This piece carries a survey prism on the plastic roof of a floating sounder. The prism turns by hand, is clamped, and lifts out for transport.

Datum: the roof gasket's top, on the prism's axis. The prism's stem is a 15.9 mm spigot, 20 mm long, under a 26 mm collar that must rest 26 mm up. The spigot has a groove 13 mm across and 7 mm wide, centred 11 mm below the collar, for an M6 thumb screw. The roof has three 4.5 mm holes on a 26 mm circle. Screws from inside reach 6 to 9.5 mm above the datum, depending on the roof's thickness. A knock may put 200 N sideways on the prism, 128 mm up. No rain may get through to the electronics, nor stand in the socket. Five a year.

Keeping rain out decides the holes: every one from the top or the bottom is blind. The 16 mm bore goes 22 mm deep, 2 mm past the spigot, and leaves a 4 mm floor. A 3 mm drain leaves sideways, its lower edge 0.5 mm below that floor, so nothing stands inside.

The body is turned from 6061-T6 bar, 42 mm across and 26 mm high, and hard-anodised against wear from the steel stem. Three M4 threads, 14 mm deep, take the roof screws. The wide foot eases their load. The knock gives 200 N x 128 mm = 25.6 N m, and tipping about the foot's edge puts about 550 N on the worst screw, or 63 MPa in M4.

The M6 clamp hole enters from one side at 15 mm up, level with the stem's groove. The bore's mouth has a 0.5 mm countersink to guide the stem, and the top rim a 3 mm chamfer.

CAD program (CadQuery, mm):

```python
"""Prism socket. Bore and screw holes are all blind, so that rain has no way into the lid; the bore drains to the side."""

import cadquery as cq

PITCH = {3: 0.5, 4: 0.7, 5: 0.8, 6: 1, 8: 1.25, 10: 1.5}
SOCKET_D, SOCKET_H, SOCKET_BORE, SOCKET_DEPTH = 42, 26, 16, 22
SOCKET_PCD, SOCKET_THREAD, SOCKET_DRILL = 26, 14, 17  # three blind M4 holes
DRAIN_D, DRAIN_Z = 3, SOCKET_H - SOCKET_DEPTH + 1  # from the floor of the bore out through the +y side
CLAMP_Z = 15

socket = (
    cq.Workplane("XY")
    .circle(SOCKET_D / 2)
    .extrude(SOCKET_H)
    .faces(">Z")
    .edges()
    .chamfer(3)
    .faces(">Z")
    .workplane()
    .cskHole(SOCKET_BORE, SOCKET_BORE + 1, 90, SOCKET_DEPTH)
)

screws = cq.Workplane("XY").polarArray(SOCKET_PCD / 2, 0, 360, 3)
socket = socket.cut(screws.circle(4 / 2).extrude(SOCKET_THREAD))  # M4
socket = socket.cut(screws.circle((4 - PITCH[4]) / 2).extrude(SOCKET_DRILL))

clamp = cq.Workplane("YZ", origin=(0, 0, CLAMP_Z)).circle(6 / 2).extrude(-SOCKET_D)  # M6
drain = (
    cq.Workplane("XZ", origin=(0, SOCKET_BORE / 2 - DRAIN_D, DRAIN_Z))
    .circle(DRAIN_D / 2)
    .extrude(-SOCKET_D)
)

result = socket.cut(clamp).cut(drain)
```
